Each drive wheel of a floor scrubber robot is pressed down by a coil spring between the deck and a swinging arm. We need the piece that centres the spring, one at each end, so 6,000 a year.

The spring is 32 outside, of 2.5 wire, with closed ends. Deck and arm are 74.5 apart when level, and the spring must keep at least 70 of that. The arm tilts 11° one way and 5° the other, so the spring bends a little as it works. It pushes with 75 N at most.

One M4 button-head screw on the spring's axis, head 7.6 across and 2.2 high, holds the piece to a flat metal face. It sits right beside the wheel, in dirty water and cleaning agent, and moves with every bump.

A flange for the spring to stand on and a collar inside it are enough. Two flanges of 2 mm leave 70.5 for the spring. The load is small: 75 N over the ring under the end coil is about 0.3 MPa.

The spring's bore is 27. The collar is 25.4 across at its root and 24.8 at its tip, so the coils have 0.8 to 1.1 a side to lean in as the arm tilts. It stands 7 above the flange. It is hollow, with a wall of 1.5 to 2 mm, which leaves room for the screw's head inside and avoids a thick lump in the moulding. A 1 mm radius at the root takes the sideways push.

At 6,000 a year a small mould pays. Acetal slides well on the wire, takes up hardly any water and doesn't rust. The shape parts under the flange without slides, and the same piece serves at both ends.

The part in FreeCAD (millimetres):

```python
"""Spring seat."""

import FreeCAD as App
import Part
from FreeCAD import Vector

CLEAR = {2.2: 2.5, 2.9: 3.2, 3.5: 3.9, 4.2: 4.5, 3: 3.4, 4: 4.5, 5: 5.5, 6: 6.6, 8: 8.4, 10: 10.5}
DECK_Z = 172
WHEEL_D = 165
AXLE_Z = WHEEL_D / 2
ARM = 30
SEAT_T = 2
WHEEL_SPRING = dict(wire=2.5, outer=32, active_coils=11, free_length=122, fitted_length=DECK_Z - AXLE_Z - ARM / 2 - 2 * SEAT_T)
BOTH = (1, -1)


def roots(part, z):
    """The edges at that height where a wall stands on a level face."""
    level = [e for e in part.Edges if all(abs(v.Z - z) < 0.01 for v in e.Vertexes)]
    walled = lambda p: any(part.isInside(p + Vector(side / 5, 0, 1 / 5), 1e-6, False) for side in BOTH)
    return [e for e in level if walled(e.Vertexes[0].Point)]


def turned(*points):
    """Revolves a half section (radius, z) about z."""
    section = [Vector(r, 0, z) for r, z in points]
    face = Part.Face(Part.makePolygon(section + section[:1]))
    return face.revolve(Vector(0, 0, 0), Vector(0, 0, 1), 360)


flange = WHEEL_SPRING["outer"] / 2
spigot = flange - WHEEL_SPRING["wire"] - 0.8
seat = turned((CLEAR[4] / 2, SEAT_T), (CLEAR[4] / 2, 0), (flange, 0), (flange, SEAT_T), (spigot, SEAT_T), (spigot - 0.3, 9), (spigot - 1.8, 9), (spigot - 2, SEAT_T))
seat = seat.makeFillet(SEAT_T / 2, roots(seat, SEAT_T))

result = seat
Part.show(result)
```
